A standard servo lies on its side on a robot's deck and swings a lifting fork; this part holds it, one a year. Datum is the deck under the output axis, which lies along y, 15.5 mm up. The case runs from x -10 to 30, with its base at y 15. The ears bear at y -12 and take M3 screws at x -14 and 34, 10.5 and 20.5 up, into tapped strips 6 x 16 x 4 behind them. Deck screws are M3, at x -1.5 and 21.5, y -5 and 8. On the output axis, behind the base, the part carries a pressed-in M3 standoff of 4.2 mm and a flat seat at y 17 for the fork's second bearing. The servo's lead drops through the deck at x -17 to -11. The fork's cheeks pass at y ±25. Stall torque is 1.5 N m.

Ears, base and deck lie on three sides of the servo, so one folded sheet can reach them all and keep both bearings in a single piece. I use 1.5 mm 5052, with five bends.

A back wall stands 0.5 mm behind the servo's base, with its outer face at y 17. Two end walls come forward from it and turn outside-in to tabs for the ears. The part is 60 mm long so that the tapped strips end where the inside bends begin.

A foot folds in under the servo and takes the deck screws. It is 37 mm long, which keeps it clear of the lead's opening. At stall, 1.5 N m over 23 mm of spacing is about 33 N a screw.

The holes for the ears and the standoff are drilled in one jig after folding, since bends would shift them against each other. Windows in foot and back save mass.

CAD program (CadQuery, mm):

```python
"""Servo mount."""

import cadquery as cq

GROUND_GAP = 3
HALF_H = 20
SEAM_Z = GROUND_GAP + HALF_H
DECK_Z = SEAM_Z + HALF_H
MOUNT_SCREWS = [(x, y) for x in (16, 39) for y in (-5, 8)]
LIFT_X, LIFT_Z = 17.5, 58.5
SERVO_L = 40
SERVO_BACK = 10
SERVO_BASE_Y = 15
SERVO_MID = SERVO_L / 2 - SERVO_BACK
EAR_AT = 27
EAR_PITCH = (48, 10)
EAR_HOLES = [(SERVO_MID + i * EAR_PITCH[0] / 2, j * EAR_PITCH[1] / 2) for i in (-1, 1) for j in (1, -1)]
SHEET, BEND_R = 1.5, 1.5
MOUNT_L = 60  # longer than the servo's ears, so that their nut strips clear the bends
MOUNT_H, MOUNT_GAP = 25, 0.5
MOUNT_BACK_H, MOUNT_STEP_Y, LUG_W, LUG_H = 21, -6, 16, 6
WALL_HOLES = [(-2, 15.5), (7, 15.5)]
MOUNT_BACK_Y = SERVO_BASE_Y + MOUNT_GAP
MOUNT_TAB_Y = SERVO_BASE_Y - EAR_AT
FOOT_L, FOOT_Y, RELIEF = 37, -9, 1.5
FOOT_WINDOW, BACK_WINDOW, WINDOW_R = ((10, 2.5), (15, 16)), ((15, 12.5), (16, 9)), 3  # middle and size
TAB_HOLE_D = 3.2
STANDOFF_D = 4.2
PATTERN_HOLE_D = 2.4
CLEAR = {2: 2.4, 2.5: 2.9, 3: 3.4}


def rounded_plate(plane, middle, size, radius):
    """Plate of the sheet's thickness with rounded corners, standing on the plane."""
    outline = cq.Sketch().rect(*size).vertices().fillet(radius)
    return plane.center(*middle).placeSketch(outline).extrude(SHEET)


def make_servo_mount():
    """Back wall, two end walls with tabs for the servo's ears, and a foot. Origin: on the deck under the lift axis."""
    back, slit = MOUNT_BACK_Y + SHEET, SERVO_L / 2 + MOUNT_GAP
    depth = back - MOUNT_TAB_Y
    middle = (SERVO_MID, (back + MOUNT_TAB_Y) / 2, 0)

    # back wall, end walls and tabs
    inside = (
        cq.Workplane("XY", origin=middle)
        .rect(MOUNT_L - 2 * SHEET, depth - 2 * SHEET)
        .extrude(MOUNT_H)
        .edges("|Z")
        .fillet(BEND_R)
    )
    opening = (
        cq.Workplane("XY", origin=(SERVO_MID, MOUNT_TAB_Y, 0))
        .rect(2 * slit, 4 * SHEET)
        .extrude(MOUNT_H)
    )
    mount = (
        cq.Workplane("XY", origin=middle)
        .rect(MOUNT_L, depth)
        .extrude(MOUNT_H)
        .edges("|Z")
        .fillet(BEND_R + SHEET)
        .cut(inside)
        .cut(opening)
    )

    # lower behind the tabs, with a lug on the back wall
    step = cq.Workplane("XY", origin=(SERVO_MID, MOUNT_STEP_Y, MOUNT_BACK_H)).box(
        MOUNT_L, MOUNT_L, MOUNT_H, centered=(True, False, False)
    )
    back_plane = cq.Workplane("XZ", origin=(0, back, 0))
    lug = rounded_plate(back_plane, (0, MOUNT_BACK_H), (LUG_W, 2 * LUG_H), BEND_R)
    mount = mount.cut(step).union(lug)

    wall_holes = (
        cq.Workplane("YZ")
        .pushPoints(WALL_HOLES)
        .circle(PATTERN_HOLE_D / 2)
        .extrude(MOUNT_L, both=True)
    )
    mount = mount.cut(wall_holes)

    # foot, with reliefs beside its bend
    relief = cq.Workplane("XY", origin=(SERVO_MID, back, 0)).box(
        FOOT_L + 2 * RELIEF, 4 * SHEET, BEND_R + SHEET + RELIEF, centered=(True, True, False)
    )
    bend = BEND_R + SHEET
    foot = (
        cq.Workplane("YZ", origin=(SERVO_MID, 0, 0))
        .moveTo(FOOT_Y, 0)
        .lineTo(back - bend, 0)
        .radiusArc((back, bend), -bend)
        .lineTo(back, MOUNT_H / 2)
        .lineTo(back - SHEET, MOUNT_H / 2)
        .lineTo(back - SHEET, bend)
        .radiusArc((back - bend, SHEET), BEND_R)
        .lineTo(FOOT_Y, SHEET)
        .close()
        .extrude(FOOT_L / 2, both=True)
    )
    mount = mount.cut(relief).union(foot)

    mount = mount.cut(rounded_plate(cq.Workplane("XY"), *FOOT_WINDOW, WINDOW_R))
    mount = mount.cut(rounded_plate(cq.Workplane("XZ", origin=(0, back, 0)), *BACK_WINDOW, WINDOW_R))

    screw_holes = (
        cq.Workplane("XY")
        .pushPoints([(x - LIFT_X, y) for x, y in MOUNT_SCREWS])
        .circle(CLEAR[3] / 2)
        .extrude(2 * SHEET, both=True)
    )
    ear_holes = (
        cq.Workplane("XZ", origin=(0, MOUNT_TAB_Y, LIFT_Z - DECK_Z))
        .pushPoints(EAR_HOLES)
        .circle(TAB_HOLE_D / 2)
        .extrude(SHEET, both=True)
    )
    standoff_hole = (
        cq.Workplane("XZ", origin=(0, back, LIFT_Z - DECK_Z))
        .circle(STANDOFF_D / 2)
        .extrude(SHEET, both=True)
    )
    return mount.cut(screw_holes).cut(ear_holes).cut(standoff_hole)


result = make_servo_mount()
```
